Two electrical boxes on a foaming machine need a back plate, and one design should serve both. Each box is held by two M8 screws, 200 mm apart, put in from behind the plate. Take the point midway between these screws as datum.

Place A, on a moving carriage:
- box of 2.5 kg, 250 mm long in the screws' direction;
- the carrier is a horizontal 50 mm square tube behind the plate, from 120 to 170 mm above the datum; the screws stand one above the other.

Place B, on a fixed stand:
- box of 14 kg, 150 mm deep;
- the carrier is an upright 60 mm square post centred behind the datum; the screws lie side by side.

The plate is welded to its carrier first, and the screw heads must stay in reach. One of each place per machine makes 12 plates a year.

Both places can share a plate if the screws clear both carriers. I cut it by laser from 6 mm S355, 100 x 290 mm, with two 9 mm holes.

The holes sit off centre. From the point between them the plate reaches 170 mm one way and 120 mm the other. At place A the long end covers the tube's full 50 mm and ends flush with its top. The upper screw's 13 mm head stays 13.5 mm below the tube.

At place B the plate lies crosswise. The post covers only 30 mm to either side of the middle, and the screws stand 100 mm out, so both are free.

The heavier box hangs about 78 mm in front of the plate: 14 kg makes 11 Nm, which twists the plate's arms. Even if one arm took it all, its 100 x 6 mm section would see 9 MPa of shear.

CAD program (CadQuery, mm):

```python
"""Terminal plate.

The origin is the middle of the plate. The datum midway between the screws lies at z = -25, and +z points up at place A.
"""

import cadquery as cq

JUNCTION_SCREWS = 100
FRAME_TUBE = 50
TERMINAL_PLATE = (100, 6, 290)
SIDES = (-1, 1)

plate = (
    cq.Workplane("XY")
    .box(*TERMINAL_PLATE)
    .faces("<Y")
    .workplane(origin=(0, 0, 0))
    .pushPoints([(0, s * JUNCTION_SCREWS - FRAME_TUBE / 2) for s in SIDES])
    .hole(9)
)

result = plate
```
